- Presses a lithium pouch cell gently onto the hatch below it, so that it doesn't rattle in a toy drone.
- Datum: the cell's top face, z 0.
- Above it, a round pocket in the battery box's ceiling: 11.8 mm across, roof at z 2.1, mouth at z 1.3.
- The cell weighs 13.5 g and may swell by up to 1.3 mm with age. Aim at about 1 N when new, with no hard spot on the pouch.
- The cell comes out at each charge; the pad has to stay behind.
- 100,000 a year.

About 1 N over a pocket this size means roughly 10 kPa, which soft open-cell foam gives at 30 % squeeze. A 3 mm pad in the 2.1 mm gap is squeezed by 0.9 mm, just that 30 %. At 11 mm across it covers 95 mm², so it presses with 0.95 N, seven times the cell's weight.

The disc has 0.4 mm of play all round in its pocket, enough to place it by hand. If the cell swells by the full 1.3 mm, 0.8 mm of height is left for the foam. It will press harder then, but the load stays spread.

It's die cut from self-adhesive strip: a plain disc needs no mould, and the adhesive keeps it in the pocket when the cell is lifted out.

CAD program (CadQuery, mm):

```python
"""Cell pad."""

import cadquery as cq

PAD_D = 11
PAD_T = 3

result = cq.Workplane("XY").circle(PAD_D / 2).extrude(PAD_T)
```
